- The last rib of a model aeroplane's wing panel. The tip block is glued to its outer face, 712 mm from the centre.
- Positions: y from the trailing edge forward, z from the chord plane.
- Wing surface at that face, symmetric, y/±z: 62/9.0, 90/11.0, 114/11.0, 132/9.1, 143/6.4, and straight from y 62 back to 0 at y −10. The skins are 0.6 mm and end here.
- The aileron's hinge spar fills the section up to y 47.4. The leading edge begins at y 143.
- Spar caps, 8 x 3 mm, run through at y 100.4 under both skins, swept back 10.8°. The web between them stops short of this rib.
- The tip block has a hollow in its root face, 10 mm high, from y 76 to 134.
- Load: about 3 N of lift from the tip at 6 g, and knocks on the ground.
- Two per aircraft, 50 aircraft a year.

With a hollow tip block against it, this rib works as a lid and a glue face. A window would open the hollow to the wing and take away the land that holds the tip. So it stays solid. At 96 mm long and under 21 mm high there is little weight to save anyway.

It is 2 mm cedar from the laser, which is ample for 3 N of lift. The outline lies 0.65 mm inside the wing's surface to leave room for skin and glue.

Two notches let the spar caps run through to the tip's root face. They are 8.7 mm wide, because a cap swept by 10.8° moves sideways as it crosses the thickness. Since the web ends before it, the rib needs no slot, and 14.6 mm of wood remains between the notches.

CAD program (FreeCAD, mm):

```python
"""Rib 12, drawn flat: x here is the brief's y, y is the brief's z, and z = 0 is the middle of the thickness."""

import math
import FreeCAD as App
import Part
from FreeCAD import Vector

GLUE = 0.05  # glue line
WING_APEX = 1290  # where the taper would run out
WING_SECTION = ((-10, 0), (150, 20), (214, 24.5), (266, 24.5), (307, 20.4), (332, 14.2))  # upper half of a symmetric 14% section
WING_RADII = (500, 300, 180, 40)  # the skin is bent over these at the section's corners
WING_END = 712  # where the tip block begins
SKIN = 0.6
SPAR_Y, SPAR_W, SPAR_T = 236, 8, 3  # main spar at the root, its caps
AILERON_Y = 39
HINGE_GAP, HINGE_SPAR = 0.4, 8  # gap ahead of a hinge line, and the spar that takes the hinges

tail, front = WING_SECTION[0][0], WING_SECTION[-1][0]
SPAR_SWEEP = math.atan((SPAR_Y - tail) / WING_APEX)


def at(x, y, z=0):
    """The point (y, z) of the root section, carried out to the station x."""
    size = 1 - x / WING_APEX
    return Vector(x, tail + (y - tail) * size, z * size)


def ruling(y, z=0):
    return (at(WING_END, y, z) - at(0, y, z)).normalize()


def flats(inset=0):
    """The planes of the upper skin from tail to nose, as origin and normal, facing out."""
    planes = []
    for (y0, z0), (y1, z1) in zip(WING_SECTION, WING_SECTION[1:]):
        normal = ruling(y0, z0).cross(Vector(0, y1 - y0, z1 - z0)).normalize()
        planes.append((Vector(0, y0, z0) - normal * inset, normal))
    return planes


def height(flat, x, y):
    """Height of a flat at station x and y."""
    origin, normal = flat
    return origin.z - (normal.x * (x - origin.x) + normal.y * (y - origin.y)) / normal.z


def cut(x, rear, inset=0):
    """The section at station x from rear to the leading edge strip, inset from the outside."""
    planes = flats(inset)
    nose = at(x, front).y - GLUE
    rear_z, nose_z = height(planes[0], x, rear), height(planes[-1], x, nose)

    arcs = []
    for corner, radius, (_, a), (_, b) in zip(WING_SECTION[1:], WING_RADII, planes, planes[1:]):
        line = ruling(*corner)
        centre = Vector(0, *corner) - (a + b) * (radius / (1 + a.dot(b)))
        rim = [centre + normal * (radius - inset) for normal in (a, (a + b).normalize(), b)]
        carried = [p + line * ((x - p.x) / line.x) for p in rim]
        arcs.append([(p.y, p.z) for p in carried])

    edges = []
    for side in (1, -1):
        last = Vector(rear, side * rear_z, 0)
        for arc in arcs:
            start, middle, end = [Vector(y, side * z, 0) for y, z in arc]
            edges.append(Part.LineSegment(last, start).toShape())
            edges.append(Part.Arc(start, middle, end).toShape())
            last = end
        edges.append(Part.LineSegment(last, Vector(nose, side * nose_z, 0)).toShape())
    for y, z in ((rear, rear_z), (nose, nose_z)):
        edges.append(Part.LineSegment(Vector(y, z, 0), Vector(y, -z, 0)).toShape())
    return Part.Face(Part.Wire(Part.sortEdges(edges)[0]))


def under_cap(x):
    return at(x, SPAR_Y, WING_SECTION[2][1]).z - SKIN - SPAR_T - 2 * GLUE


def spar_notches(x, thick):
    y, width = at(x, SPAR_Y).y, SPAR_W / math.cos(SPAR_SWEEP) + thick * math.tan(SPAR_SWEEP) + 3 * GLUE
    bottom = under_cap(x + thick / 2)
    return [
        Part.makeBox(width, 40 - bottom, thick + 2, Vector(y - width / 2, low, -thick / 2 - 1))
        for low in (bottom, -40)
    ]


x, thick = 711, 2  # station and thickness
rear = AILERON_Y + HINGE_GAP + HINGE_SPAR

profile = cut(x + thick / 2, rear + GLUE, SKIN + GLUE)
profile.translate(Vector(0, 0, -thick / 2))
part = profile.extrude(Vector(0, 0, thick))
part = part.cut(spar_notches(x, thick))

result = part
Part.show(result)
```
